- Closes one end of a water monitor's swivel and holds a bearing there. Two in each monitor, 120 a year.
- Datum: the end face of the gear case, on the swivel's axis. The case is 146 mm across with a 118 mm bore and four M6 threads on a 130 mm circle.
- Bearing: 80 × 106 × 13 mm. It reaches from 6 mm inside the datum to 7 mm outside it.
- Water pressure drives the bearing's outer ring out of the case with up to 6.1 kN.
- A shaft that grows to 90 mm passes through.
- Stop lugs on the shaft sweep round 12 mm outside the datum, out to 72 mm radius. They must meet a fixed stop at 65 mm radius, with 140 N m.
- Wet, gritty and painted over in service.

The ring must be centred to the case and held against 6.1 kN, so seat and pilot belong in one piece. It is turned from 304, with the 118 mm pilot and the 106 mm bearing seat cut in one chucking to keep them concentric.

The seat is 13 mm deep, as wide as the bearing, and nearly half of it lies inside the pilot. That keeps the flange down to 11 mm. A lip 4 mm thick, open to 94 mm for the shaft, takes the thrust: shear there is 6,100 / (π × 106 × 4) = 4.6 MPa. Each M6 screw carries 1.5 kN.

The lugs pass only 1 mm above the cap, so the screw heads sink into 6.4 mm recesses. A tight 10 mm hole at 65 mm radius takes a pressed dowel as the stop; at 140 N m it sees 2.2 kN.

The part in CadQuery (millimetres):

```python
"""Swivel cap."""

import cadquery as cq

CLEAR = {3: 3.4, 4: 4.5, 5: 5.5, 6: 6.6, 8: 9, 10: 11, 12: 13.5, 16: 18}
BEARINGS = {"7002": (15, 32, 9), "6004": (20, 42, 12), "6205": (25, 52, 15), "6207": (35, 72, 17), "32010": (50, 80, 20), "K08013": (80, 106, 13)}
SLIP = 0.08
TIGHT = 0.02
SWIVEL_D = 146
SWIVEL_PCD = 130
CHAMBER_D = 118
PILOT = 6
SWIVEL_CAP_T = 11
SUNK = (11, 6.4)
STOP_PIN = (10, 18)

SWIVEL_SHAFT, SWIVEL_RING, SWIVEL_RACE = BEARINGS["K08013"]
SWIVEL_SEAT = SWIVEL_RING - TIGHT

floor = SWIVEL_RACE - PILOT
seat_r = SWIVEL_SEAT / 2
pilot_r = (CHAMBER_D - SLIP) / 2
cap_r = SWIVEL_D / 2

cap = (
    cq.Workplane("XZ")
    .polyline([
        (seat_r, -PILOT + 0.6),
        (seat_r + 0.6, -PILOT),
        (pilot_r - 0.6, -PILOT),
        (pilot_r, -PILOT + 0.6),
        (pilot_r, 0),
        (cap_r, 0),
        (cap_r, SWIVEL_CAP_T - 1),
        (cap_r - 1, SWIVEL_CAP_T),
        (94 / 2, SWIVEL_CAP_T),
        (94 / 2, floor),
        (seat_r, floor),
    ])
    .close()
    .revolve(360, (0, 0, 0), (0, 1, 0))
)
cap = (
    cap.faces(">Z").workplane(origin=(0, 0, 0))
    .polarArray(SWIVEL_PCD / 2, 45, 360, 4)
    .cboreHole(CLEAR[6], SUNK[0], SUNK[1])  # the stop lugs pass over the screws
)
cap = (
    cap.faces(">Z").workplane(origin=(0, 0, 0))
    .pushPoints([(-SWIVEL_PCD / 2, 0)])
    .hole(STOP_PIN[0] - TIGHT)
)

result = cap
```
